Inside a strain wave gear, the thin flexing cup has a thick boss in its floor. That boss must be clamped to the joint's output flange, and this part is what the screws pull against from inside the cup.

Datum: the boss's inner face. The boss is 40 mm across; beyond it the floor is a 0.5 mm diaphragm that flexes and must not be touched. Eight M6 screws on a 30 mm circle come through and end 8.2 mm above the datum. A cable tube of 15.8 mm passes up the middle, not turning relative to this part. The cup is 61.8 mm wide inside, and the gear's next piece begins 21 mm above the datum.

The joint passes 150 N m at peak, by friction at the boss. Grease all round. 75 a year.

Eight loose nuts could not be held inside the cup, so one threaded ring replaces them. Wiped clean and bedded on flange sealant, it stays on the boss, its threads in line with the holes, until the screws are in. Friction sets the clamp force: 150 N m / (0.015 m × 0.15) = 67 kN, or 8.3 kN a screw. That wants strong threads in little height, hence quenched and tempered 42CrMo4, turned, tapped and oiled. The friction of 0.15 holds only for dry faces, so boss and flange are degreased just before they are joined: with grease between them, at about 0.1, each screw would have to pull 12.5 kN.

The ring is 9 mm thick, so each M6 screw engages over 8.2 mm, 1.4 times its diameter, and ends just below the top. That leaves 12 mm to the next piece.

Its outside is 41.4 mm, which puts 2.7 mm of steel outside the threads. This is slightly wider than the boss, so the lower edge has a 1 mm chamfer. The ring touches only out to 39.4 mm, and the diaphragm stays free.

The 18 mm hole clears the cable tube by 1.1 mm all round and leaves 3 mm inside the threads.

The model, in CadQuery:

```python
"""Large clamp ring."""

import cadquery as cq

# cup-type strain wave set, size 25
flange_web = 8
spline_t = 10
bulkhead = (46, 59)
tube = (16, 1)  # outside, wall
boss = (40, 30, 3, 24)  # the flexspline's: outside, bolt circle, thickness, distance from the circular spline
boss_screws = (8, 6, 25)  # count, size, length

(outside, circle, boss_t, boss_distance), (count, size, length) = boss, boss_screws
boss_z = bulkhead[0] - spline_t - boss_distance
cup_floor = boss_z + boss_t
boss_screw_z = size + 0.2 - flange_web  # The heads lie sunk in the flange, clear of the wires.

hole, height = tube[0] / 2 + tube[1], round(boss_screw_z + length - cup_floor + 0.5)

ring = (
    cq.Workplane("XY")
    .circle(outside / 2 + 0.7)
    .circle(hole)
    .extrude(height)
    .faces("<Z").edges(cq.selectors.RadiusNthSelector(-1)).chamfer(1)
    .faces("<Z").edges(cq.selectors.RadiusNthSelector(0)).chamfer(0.3)
    .faces(">Z").edges().chamfer(0.3)
    .faces(">Z").workplane(origin=(0, 0, height))
    .polarArray(circle / 2, 180 / count, 360, count)
    .hole(size)
)

result = ring
```
